Two cable bundles, 16 and 28 mm thick in fabric sleeves, rise through the middle of a robot's base. As the robot turns they twist by half a turn each way, slide up and down and rub. Please give them a passage that doesn't wear them, with at least two thirds of its section free.

Heights are measured down from the top of a fixed steel pipe. The pipe has a 90 mm bore, a 100 mm outside and a length of 204 mm. Below it the bore goes on at 90 mm through rough cast iron, flares out from 224 mm, and ends at 246 mm. The turning table's upper face lies 4 mm below the pipe's top, and leaves a 112 mm opening round the pipe.

There is no grease here and nobody can reach in later. 300 a year.

The sleeves rub dry for years, so the surface must be smooth and slippery without grease. Acetal is both, and turns cleanly.

The liner is one tube from 8 mm above the pipe to 248 mm below its top, so it also covers the rough iron and its lower edge. The bore is 74 mm. The two bundles take 817 of its 4,300 mm², which leaves four fifths free.

Cables bend hardest at the mouths, so the upper one is rounded by 8 mm and the lower by 5.

Only the top 40 mm hold it, at 90.4 mm in the 90 mm bore. Below that the outside is 87 mm, so the liner drops in by hand and needs a press only at the end. A 98 mm collar rests on the pipe's rim. It keeps the liner from sliding down, and stays 4 mm above the turning table and 7 mm inside the edge of its opening.

The press is that heavy because of the cold. On this diameter acetal shrinks by 0.009 mm a degree more than steel, so a press of 0.1 mm would be gone when it is 11 °C colder than at fitting. The 0.4 mm last to 44 °C colder. Acetal also slackens under load over the years; with half the press lost, the liner still holds to 22 °C colder.

A mould for so long a tube doesn't pay at 300 a year. The liner weighs 0.6 kg; turning it from 100 x 70 mm hollow bar makes some 0.8 kg of chips, where solid bar would make 2.2 kg.

The part in build123d (millimetres):

```python
"""Pipe liner. z points up from the base's mounting face, and the steel pipe's top is at z = 374."""

import math
from build123d import *

PIPE_D = 100
PIPE_BORE = 90
LINER_BORE, LINER_LOW, LINER_LIP = 74, 126, 8
LINER_PRESS = 0.4  # on the diameter, as acetal shrinks more than steel in the cold
TABLE_Z = 370
X, Y, Z = Vector(1, 0, 0), Vector(0, 1, 0), Vector(0, 0, 1)
ALONG = {"x": X, "y": Y, "z": Z}


def spot(axis, at, u=0, v=0):
    """The point that lies `at` along an axis; u and v are the other two coordinates in the order x, y, z."""
    return Vector({"x": (at, u, v), "y": (u, at, v), "z": (u, v, at)}[axis])


def corners(points):
    """Each corner (u, v) or (u, v, radius) of a closed outline as one point, or as the three points of its arc."""
    out = []
    for before, here, after in zip(points[-1:] + points[:-1], points, points[1:] + points[:1]):
        p, r = Vector(here[:2]), here[2] if len(here) > 2 else 0
        if not r:
            out.append([p])
            continue
        a, b = (Vector(before[:2]) - p).normalized(), (Vector(after[:2]) - p).normalized()
        half = math.acos(a.dot(b)) / 2
        out.append([p + a * (r / math.tan(half)), p + (a + b).normalized() * (r / math.sin(half) - r), p + b * (r / math.tan(half))])
    return out


def sketch(points, lay):
    """The face inside an outline; lay(u, v) puts its points in space."""
    laid = [[lay(p.X, p.Y) for p in corner] for corner in corners(points)]
    rim = []
    for here, after in zip(laid, laid[1:] + laid[:1]):
        if len(here) == 3:
            rim.append(Edge.make_three_point_arc(*here))
        if (after[0] - here[-1]).length > 1e-6:
            rim.append(Edge.make_line(here[-1], after[0]))
    return Face(Wire(rim))


def turned(profile, axis="z", centre=(0, 0), mode=Mode.ADD):
    """Revolves a half section of (radius, height) corners."""
    half = sketch(profile, lambda r, h: spot(axis, h, centre[0] - r, centre[1]))
    revolve(half, Axis(spot(axis, 0, *centre), ALONG[axis]), mode=mode)


LINER_TOP = TABLE_Z + 4 + LINER_LIP
PIPE_LINER = [(LINER_BORE / 2, LINER_LOW, 5), (PIPE_BORE / 2 - 1.5, LINER_LOW), (PIPE_BORE / 2 - 1.5, TABLE_Z - 40), ((PIPE_BORE + LINER_PRESS) / 2, TABLE_Z - 36),
              ((PIPE_BORE + LINER_PRESS) / 2, TABLE_Z + 4), (PIPE_D / 2 - 1, TABLE_Z + 4), (PIPE_D / 2 - 1, LINER_TOP, 2), (LINER_BORE / 2, LINER_TOP, LINER_LIP)]

with BuildPart() as liner:
    turned(PIPE_LINER)

result = liner.part
```
